An electric truck's 618 V supply has a service disconnect behind a side panel, and a fitter must reach it without taking the whole panel off. The panel is upright 2 mm steel sheet with an opening 420 mm wide and 300 mm high, its corners rounded to 20 mm; the sheet is flat for 100 mm all round. Design what closes this opening. It must need a tool to open, keep hands and splashing water out, and fit although hole positions in the sheet vary by a few tenths of a millimetre. The panel has open cooling slots elsewhere, so the bay need not be tight. It carries no load; 120 a year.

A hinged flap would need a latch and a lock to be safe at 618 V. A flat plate with four screws needs neither, and can't be left ajar.

I laser it from 2 mm S235, the same sheet as the panel, and paint it. It measures 480 × 360, so it laps the opening by 30 mm on every side. The M6 screws stand in the middle of the side laps, 15 mm from the opening's edge and 15 mm from the cover's, which leaves room for nuts pressed into the panel. They sit 225 mm to each side and 100 mm above and below the centre. The holes are 7 mm, so each screw has 0.5 mm of play all round. The corners are rounded to 12 mm for the hands of whoever lifts it off. There is no gasket, since the panel itself is slotted.

The model, in FreeCAD:

```python
"""Disconnect cover."""

import FreeCAD as App
import Part
from FreeCAD import Vector

CLEAR = {4: 4.5, 5: 5.5, 6: 6.6, 8: 9, 10: 11, 12: 13.5, 16: 17.5, 20: 22, 24: 26}  # clearance holes
PANEL_T = 2
FLAP, FLAP_LAP = (420, 300), 30  # the way to the service disconnect


def grid(xs, ys):
    return [(x, y) for x in xs for y in ys]


def both(v):
    return (-v, v)


def holes(diameter, *points):
    """Round holes through the panel."""
    return [Part.makeCylinder(diameter / 2, PANEL_T + 2, Vector(x, y, -1)) for x, y in points]


FLAP_SCREWS = grid(both((FLAP[0] + FLAP_LAP) / 2), both(FLAP[1] / 3))

length, width = FLAP[0] + 2 * FLAP_LAP, FLAP[1] + 2 * FLAP_LAP
cover = Part.makeBox(length, width, PANEL_T, Vector(-length / 2, -width / 2, 0))
corners = [e for e in cover.Edges if abs(e.Length - PANEL_T) < 1e-6]
cover = cover.makeFillet(12, corners)
cover = cover.cut(holes(CLEAR[6] + 0.4, *FLAP_SCREWS))

result = cover
Part.show(result)
```
